A demolition robot's middle arm is a steel box, and its upper side is still open. The part wanted closes it and carries the bending there.

The two side plates are 10 mm thick and 140 mm deep, with 124 mm between them. Take the line through the two pivots, 2,135 mm apart, as datum. The side plates' upper edge runs 82 mm above it. About 56 mm inboard of each pivot it turns down by 20 degrees toward the end. Tubes of 90 mm and 85 mm diameter cross the box at the pivots and must stay free for their own welds. The lower side has a plate of 124 x 10 mm.

The arm sees up to 26 kNm of bending. Rubble drops on this face. We build 50 arms a year.

One long plate, folded at both ends, follows the whole edge. Three separate strips would put two cross welds into the face that carries the bending.

It is S355, 10 mm thick like the lower plate, so the box is balanced: the section modulus is 215 cm3 and 26 kNm gives 121 MPa at the outside. The width is the full 124 mm, to sit between the side plates with its outer face level with their edges.

The blank is laser-cut and gets two bends of 20 degrees, with an inside radius of 20 mm, twice the thickness. The end flaps are 62 mm long. They stop about 6 mm from the larger tube and 9 mm from the smaller, which keeps both tubes clear.

The part in OpenSCAD (millimetres):

```openscad
// Second arm top. Its ends are folded down toward the two pivot tubes.
//
// The origin is the pivot in the larger tube; x runs to the other pivot and z points down, so the outer face lies at z = -82.

$fn = 96;

ARM_2_L = 2135;
ARM_2_W = 144;
ARM_2_T = 10;
ARM_2_TOP = -82;
ARM_2_R = 58;
ARM_2_CORNER = 55;

ARM_2_GAP = ARM_2_W - 2 * ARM_2_T;
ARM_2_BEND = [ARM_2_CORNER + 4, ARM_2_TOP + 2 * ARM_2_T];

function polar(radius, angle, at = [0, 0]) = at + radius * [cos(angle), sin(angle)];
function reversed(points) = [for (k = [len(points) - 1 : -1 : 0]) points[k]];

// The folded ends follow the tangent between the pivot tube and the bend.
slope = atan2(ARM_2_BEND[1], ARM_2_BEND[0]) - acos((ARM_2_R - 2 * ARM_2_T) / norm(ARM_2_BEND)) + 90;
z = ARM_2_TOP + ARM_2_T / 2;
corner = [ARM_2_BEND[0] - 1.5 * ARM_2_T * tan(abs(slope) / 2), z];
tip = polar(-62, slope, corner);

inside = 2 * ARM_2_T;
middle = inside + ARM_2_T / 2;
centre = corner + middle * [tan(abs(slope) / 2), 1];
steps = 12;

// One end of a sheet face, from the tip through the bend of that radius.
function end_face(radius) = [
    polar(radius - middle, slope - 90, tip),
    for (k = [0 : steps]) polar(radius, slope * (1 - k / steps) - 90, centre)
];

// A whole sheet face, from one tip to the other.
function face(radius) = concat(
    end_face(radius),
    [for (p = reversed(end_face(radius))) [ARM_2_L - p[0], p[1]]]
);

// The section of the folded sheet.
module folded() {
    polygon(concat(face(inside + ARM_2_T), reversed(face(inside))));
}

rotate([90, 0, 0])
    linear_extrude(ARM_2_GAP, center = true)
        folded();
```
